Two of these locate a gripper on a robot's adapter, so that a replacement unit lands in the same place. Each sits round one of the fixing screws.

- Gripper side: a seat of 16 H7, 4 mm deep, in hard-anodised aluminium.
- Adapter side: a seat of 16 H7, 3 mm deep.
- The M12 fixing screw passes through the middle.
- The two faces must close fully on each other.
- Side load: up to 200 N, from the gripper and its payload held sideways, if the screws are loose.
- It is pushed in and pulled out by hand at every change of hire, often by untrained staff.
- 2,000 a year.

The two seats are 7 mm deep together. I make the sleeve 6.5 mm long, so it can't hold the faces apart, and 2.5 mm of it still stands in the adapter.

The outside is 15.98 mm, an easy push fit in 16 H7. A 0.5 mm chamfer at both ends helps it start straight, and it works either way up. The 13 mm bore clears the M12 screw and leaves a wall of about 1.5 mm. Left sharp, both edges of the bore could, once hardened, cut the fingers that pull the sleeve out. Each has a 0.3 mm chamfer, turned before hardening, which still leaves a flat about 0.7 mm wide on each end.

Frequent changes would soon bruise a soft ring. I turn it from 100Cr6 bar, harden it and grind the outside. With 200 N on the 2 mm of straight land in the adapter, the pressure is 200 / (16 x 2), about 6 MPa, which an aluminium seat takes easily.

The part in CadQuery (millimetres):

```python
"""Centring sleeve."""

import cadquery as cq

LEAD_IN, EDGE = 0.5, 0.3
SEAT_D = 16
SLEEVE_BORE, SLEEVE_L, SLEEVE_PLAY = 13, 6.5, 0.02

sleeve = (
    cq.Workplane("XY")
    .circle((SEAT_D - SLEEVE_PLAY) / 2)
    .extrude(SLEEVE_L)
    .edges("%CIRCLE")
    .chamfer(LEAD_IN)
    .faces(">Z")
    .workplane()
    .hole(SLEEVE_BORE)
)

# Both edges of the bore, broken for the fingers that pull the sleeve out
result = sleeve.edges(cq.selectors.RadiusNthSelector(0)).chamfer(EDGE)
```
